- Drives the slider of a scissor lift stage, and must hold the load when nothing turns it. Datum: the near face of the thrust bearings, x = 0, with +x toward the motor.
- The slider is a 12 mm long brass nut. It works between x = -73.5 and -10.4 and must advance 1 mm a turn.
- Tail bearing: 3 mm bore, from x = -80.5 to -77.5. The screw must be free to slide in it.
- Thrust bearings: matched pair, 6 mm bore, from x = 0 to 12, closed by an M6 x 0.75 nut 3 mm thick.
- Gear wheel: 5.02 mm bore, from x = 19.5 to 33.5, with an M4 set screw at x = 29.5.
- The screw passes a 7 mm bore in a post before x = -3, and a 10 mm bore just ahead of the bearings.
- Thrust 920 N toward +x, torque 0.58 N m, 300 rpm.
- Greased, indoors. Yearly need: 400.

The thread must hold the load on its own and pass a 7 mm bore. M6 x 1 does both: its lead angle is 3.4°, far below the friction angle of steel on brass.

The weakest loaded section is the 4.6 mm relief between thread and collar. There 920 N gives 55 MPa and 0.58 N m gives 30 MPa in shear, which is easy for 42CrMo4.

An 8.5 mm collar, 2.5 mm long, passes the thrust to the bearings' inner ring at 920 / 28.5 = 32 MPa. Behind it come the 6 mm bearing seat, the M6 x 0.75 thread for the nut, and a 4.98 mm stub for the wheel. The stub has a flat, 7.5 mm long, for the set screw. The tail journal is 2.98 mm, so it slides in its bearing.

The screw is 114 mm long and turned in steps. Both journals are ground in one holding to share an axis. The thread is chased, then lapped with its own nut.

The model, in FreeCAD:

```python
"""Lead screw. The brief's x = 0, the near face of the thrust bearings, is x = 63 (BEARING_X) here."""

import FreeCAD as App
import Part
from FreeCAD import Vector

LEAD_IN = 0.3
EDGE = 0.5
TAIL_POST_X = (-17.5, -10.5)
RELIEF_D = 4.6
RELIEF_WIDTH = 1.6
SCREW_D = 6  # M6 x 1
THRUST_BEARING = (6, 17, 6)  # two 706, back to back: bore, outside, width
TAIL_BEARING = (3, 7, 3)  # 683; its outer ring is bonded, and the screw floats in it
TAIL_JOURNAL_D = TAIL_BEARING[0] - 0.02
BEARING_X = 63
BEARING_END = BEARING_X + 2 * THRUST_BEARING[2]
COLLAR_D = 8.5
COLLAR_LENGTH = 2.5
TAIL_LENGTH = 4
SHAFT_D = 5
SHAFT_PLAY = 0.02
FLAT_HEIGHT = 2  # from the axis
FLAT_LENGTH = 7.5
GEAR_HUB = (14, 8)  # diameter and length
WHEEL_X = (82.5, 88.5)
LOCK_END = WHEEL_X[0] + LEAD_IN  # the wheel's bore stops on this shoulder
SCREW_END = WHEEL_X[1] + GEAR_HUB[1]


def turned(profile):
    """Revolves a profile of (radius, place along the axis)."""
    points = [Vector(x, 0, radius) for radius, x in profile]
    section = Part.Face(Part.makePolygon(points + points[:1]))
    return section.revolve(Vector(0, 0, 0), Vector(1, 0, 0), 360)


THREAD_CHAMFER = 0.7
SCREW_START = TAIL_POST_X[0]
THREAD_X = (SCREW_START + TAIL_LENGTH, BEARING_X - COLLAR_LENGTH - RELIEF_WIDTH)
LOCK_RELIEF_X = (BEARING_END - 1.4, BEARING_END + 0.2)
STUB_D = SHAFT_D - SHAFT_PLAY

r, neck, tail, collar, stub = SCREW_D / 2, RELIEF_D / 2, TAIL_JOURNAL_D / 2, COLLAR_D / 2, STUB_D / 2
journal = [(0, SCREW_START), (tail - LEAD_IN, SCREW_START), (tail, SCREW_START + LEAD_IN), (tail, THREAD_X[0])]
thread = [(r - THREAD_CHAMFER, THREAD_X[0]), (r, THREAD_X[0] + THREAD_CHAMFER), (r, THREAD_X[1]), (neck, THREAD_X[1]), (neck, BEARING_X - COLLAR_LENGTH)]
thrust = [(collar, BEARING_X - COLLAR_LENGTH), (collar, BEARING_X), (r, BEARING_X), (r, LOCK_RELIEF_X[0]), (stub, LOCK_RELIEF_X[0]), (stub, LOCK_RELIEF_X[1])]
drive = [(r, LOCK_RELIEF_X[1]), (r, LOCK_END - EDGE), (stub, LOCK_END), (stub, SCREW_END - LEAD_IN), (stub - LEAD_IN, SCREW_END), (0, SCREW_END)]
screw = turned(journal + thread + thrust + drive)
flat = Part.makeBox(FLAT_LENGTH, SHAFT_D, SHAFT_D, Vector(SCREW_END - FLAT_LENGTH, -SHAFT_D / 2, FLAT_HEIGHT))
screw = screw.cut(flat)

result = screw
Part.show(result)
```
